- Carries an exercise bike's saddle and sets its reach: at least 60 mm, in steps of 30 mm or less.
- Datum: a point on the sliding axis above the seat post, with the saddle fully back.
- It runs in two plastic sleeves with flat oval bores of 70.15 x 28.9 mm, tall side upright. Their outer faces are 104 mm behind and 65 mm ahead of the datum.
- A 10 mm spring pin comes up from below, 80 mm behind the datum, and enters 7.5 mm.
- The saddle's stem, a 22.2 mm upright round steel bar, is fixed to the front end, 105 mm ahead of the datum.
- The rear end takes a plastic cap and an M4 screw that keeps the slider from being pulled out forwards.
- Load: 1,500 N downwards, 196 mm behind the stem's foot.
- Sweat, frequent sliding; 20,000 a year.

The sleeves call for a flat oval of 69.85 x 28.6 mm, which leaves 0.15 mm a side. The stem decides the wall. With 4 mm, the bore is 20.6 mm wide, so the tube's sides reach the 22.2 mm bar and can be welded along it. With 2 mm the bore would be 24.6 mm, and the bar would stand clear of both sides. Bending is then no concern: 1,500 x 196 / 8,670 mm³ = 34 MPa.

Four 10.8 mm holes at 25 mm along the lower edge give 75 mm of reach. The tube runs on to 209 mm behind the datum, so its tail still passes right through the rear sleeve when the saddle is fully forward. The M4 thread for the stop screw is tapped near that end.

It is S355 tube, sawn, coped to the stem and drilled. Four engraved lines on the right side show the settings. Chrome resists the sweat and slides well in the plastic.

The model, in FreeCAD:

```python
"""Slider. The origin is the brief's datum; z points forward, x down and -y to the rider's right."""

import FreeCAD as App
import Part
from FreeCAD import Vector

SLIDER_TUBE = (69.85, 28.575, 4)  # its sides reach the saddle stem, and are welded along it
PITCH = 25
REACHES = 4
PIN_HOLE = 10.8
SLIDER_PIN = -80
HOLDER_ENDS = (-101, 62)
SLIDER_ENDS = (-209, 105)
STEM_D = 22.225
COLLAR = 3
BARB_BACK = 7
TICK_WIDE = 2.4
TICK_DEEP = 0.5
SLIDER_TICK = 12
POST_APEX = SLIDER_TUBE[0] / 2

X = Vector(1, 0, 0)


def slot(wide, deep, z):
    """A wire with round ends, long in x, at height z."""
    r = deep / 2
    half = wide / 2 - r
    a = Vector(-half, -r, z)
    b = Vector(half, -r, z)
    c = Vector(half, r, z)
    d = Vector(-half, r, z)
    return Part.Wire([
        Part.LineSegment(a, b).toShape(),
        Part.Arc(b, Vector(wide / 2, 0, z), c).toShape(),
        Part.LineSegment(c, d).toShape(),
        Part.Arc(d, Vector(-wide / 2, 0, z), a).toShape(),
    ])


def tube(section, start, end):
    """A length of tube along z."""
    wide, deep, wall = section
    length = Vector(0, 0, end - start)
    outer = Part.Face(slot(wide, deep, start)).extrude(length)
    inner = Part.Face(slot(wide - 2 * wall, deep - 2 * wall, start)).extrude(length)
    return outer.cut(inner)


def ticks(section, heights, long):
    """Reach marks on the right face of the slider, at the given places along z."""
    r = TICK_WIDE / 2
    y = TICK_DEEP - TICK_WIDE / 2 - section[1] / 2
    half = (long - TICK_WIDE) / 2
    marks = []
    for z in heights:
        left = Vector(-half, y, z)
        right = Vector(half, y, z)
        bar = Part.makeCylinder(r, 2 * half, left, X)
        ends = [
            Part.makeSphere(r, left, -X, 0, 90, 360),
            Part.makeSphere(r, right, X, 0, 90, 360),
        ]
        marks.append(bar.multiFuse(ends))
    return Part.makeCompound(marks)


SLIDER_TICKS = [HOLDER_ENDS[1] + COLLAR + 7 - k * PITCH for k in range(REACHES)]

stem = Part.makeCylinder(STEM_D / 2, 80, Vector(-40, 0, SLIDER_ENDS[1]), X)

# pins the slider's cap and ends its forward travel
stop_screw = Part.makeCylinder(
    4 / 2, 2 * 7, Vector(POST_APEX - 7, 0, SLIDER_ENDS[0] + BARB_BACK), X
)

pins = Part.makeCompound([
    Part.makeCylinder(
        PIN_HOLE / 2, 2 * 10, Vector(POST_APEX - 10, 0, SLIDER_PIN - k * PITCH), X
    )
    for k in range(REACHES)
])

result = (
    tube(SLIDER_TUBE, *SLIDER_ENDS)
    .cut(stem)
    .cut(stop_screw)
    .cut(pins)
    .cut(ticks(SLIDER_TUBE, SLIDER_TICKS, SLIDER_TICK))
)
Part.show(result)
```
